The last of a rotary switch's live decks is open at the back and needs a cover. Sizes in mm, from the deck's rear face and the shaft axis.

- **Deck:** 57 wide, 66 high. Spigots 2 across and 1.5 high stand at (±11.8, ±15), and a tongue 6 x 1.4, 1.5 high, 15.5 out on the supply side.
- **Plungers:** two, 5 wide, stand 1.8 out of the deck. They slide on the vertical centreline, between 7.8 and 28.5 from the axis.
- **Strips:** two insulating strips, 6.5 high and reaching from 19.15 to 27 either side of the axis, with 5 square holes centred at (±22.5, 0), stand 1.6 out.
- **Tie screws:** M3, through those holes, with washers 7 across behind the cover. Lengthen the surface path from live metal to their shanks by at least 7.
- **Shaft:** bare steel, ending 6 ahead; keep it out of reach.
- **Room:** 20 behind the deck, including 3.5 of screw heads.
- **Also:** damp, -25 to +40 °C; self-extinguishing; no side slide; 50,000 a year.

The plungers decide the thickness. They need grooves 2 mm deep, which would leave only 0.5 mm of a 2.5 mm floor. So the cover is 4 mm thick along the vertical centreline and round the spigot sockets, and thinned to 2.5 between.

A level band, also 4 mm thick and 9.2 high, carries the 7 mm washers. The strips end in pockets 2 mm deep in its front.

Round each tie screw a tube reaches 7 mm forward into the strip's hole. The strip's end lies 1.6 mm inside the cover, so a leakage path must follow the tube for 7 + 1.6 = 8.6 mm before it meets the screw. The tubes are at most 4.9 mm across, to enter the 5 mm holes.

The middle is closed, which covers the shaft's end. Tubes, grooves and sockets all run along the shaft, so a plain two-part mould forms them. The material is flame-retardant, glass-filled nylon.

The model, in CadQuery:

```python
"""Rear cover."""

import math

import cadquery as cq

DRAFT = 0.5
WALL = 2
PLAY = 0.1
BOSS = 15
TIE_X = 22.5
TIE_HOLE = 3.2
BODY_R = 33
BODY_W = 57
COVER_T = 4
LEDGE_Y = 4.6
STRIP = 6.7
NOTCH_X = 26.2
STRIP_HOLE, STRIP_IN, TUBE_L = 5, 2, 7
GROOVE_W, GROOVE_Y, GROOVE_D = 5.4, 31, 2
FLOOR = 2.5
RIB = 1.6
SPIGOT_AT, SPIGOT_D, SPIGOT_H, TONGUE = (11.8, 15), 2, 1.5, (6, 1.4)
TERMINAL_T = 2
LEG_X = 14
LEG_OUT = LEG_X + TERMINAL_T
CHANNEL_X = TIE_X - STRIP / 2 - PLAY
SIDES = (1, -1)
TIE_SPOTS = [(i * TIE_X, 0) for i in SIDES]
SPIGOT_SPOTS = [(i * SPIGOT_AT[0], j * SPIGOT_AT[1]) for i in SIDES for j in SIDES]
TONGUE_AT = (-LEG_OUT + 0.5, 0)


def spread(height):
    """How far a drafted wall leans out over a height."""
    return height * math.tan(math.radians(DRAFT))


def side_blocks(x0, x1, width, height, taper=0):
    """A block across the X axis on either side, from x0 out to x1."""
    return (
        cq.Workplane("XY")
        .pushPoints([(i * (x0 + x1) / 2, 0) for i in SIDES])
        .rect(x1 - x0, width)
        .extrude(height, taper=taper)
    )


def tie_cones(r_low, r_high, z_low, z_high):
    """A cone on the axis of each tie screw."""
    cone = cq.Solid.makeCone(r_low, r_high, z_high - z_low, cq.Vector(0, 0, z_low))
    return cq.Workplane("XY").pushPoints(TIE_SPOTS).eachpoint(lambda loc: cone.moved(loc))


def front_recesses():
    """In the front of the cover: guides for the plungers, and sockets for the spigots, of the deck before."""
    grooves = (
        cq.Workplane("XY")
        .pushPoints([(0, j * (BOSS / 2 + GROOVE_Y) / 2) for j in SIDES])
        .rect(GROOVE_W, GROOVE_Y - BOSS / 2)
        .extrude(GROOVE_D)
    )
    sockets = (
        cq.Workplane("XY")
        .pushPoints(SPIGOT_SPOTS)
        .circle(SPIGOT_D / 2 + PLAY)
        .extrude(SPIGOT_H + PLAY)
    )
    tongue = (
        cq.Workplane("XY")
        .center(*TONGUE_AT)
        .rect(TONGUE[0] + 0.4, TONGUE[1] + 0.4)
        .extrude(SPIGOT_H + PLAY)
    )
    return grooves, sockets, tongue


# a drafted disc with two flats, notched for the strips
half_w = BODY_W / 2
flats = (
    cq.Workplane("XZ")
    .polyline([
        (-half_w, 0),
        (half_w, 0),
        (half_w + spread(COVER_T), COVER_T),
        (-half_w - spread(COVER_T), COVER_T),
    ])
    .close()
    .extrude(BODY_R + 1, both=True)
)
cover = (
    cq.Workplane(obj=cq.Solid.makeCone(BODY_R, BODY_R + spread(COVER_T), COVER_T))
    .intersect(flats)
    .cut(side_blocks(NOTCH_X, BODY_R, STRIP, COVER_T, taper=DRAFT))
)

pockets = (
    cq.Sketch()
    .circle(BODY_R - WALL)
    .rect(BODY_W - 2 * WALL, 2 * BODY_R, mode="i")
    .rect(GROOVE_W + 2 * RIB, 2 * BODY_R, mode="s")
    .rect(BODY_W, 2 * LEDGE_Y, mode="s")
    .push(SPIGOT_SPOTS)
    .circle(2.5, mode="s")
    .reset()
)
cover = cover.cut(
    cq.Workplane("XY", origin=(0, 0, FLOOR)).placeSketch(pockets).extrude(COVER_T)
)

# the number strips end here
cover = cover.cut(side_blocks(CHANNEL_X, BODY_R, STRIP + 2 * PLAY, STRIP_IN))

# tubes in the strips: 13 of creepage from live metal to the tie screws
cover = cover.union(
    tie_cones(STRIP_HOLE / 2 - 0.13, STRIP_HOLE / 2 - 0.05, -TUBE_L, STRIP_IN)
)

for recess in front_recesses():
    cover = cover.cut(recess)

# moulded holes, opening toward the ends of the tubes
cover = cover.cut(
    tie_cones(TIE_HOLE / 2 + spread(COVER_T + TUBE_L), TIE_HOLE / 2, -TUBE_L, COVER_T)
)

result = cover
```
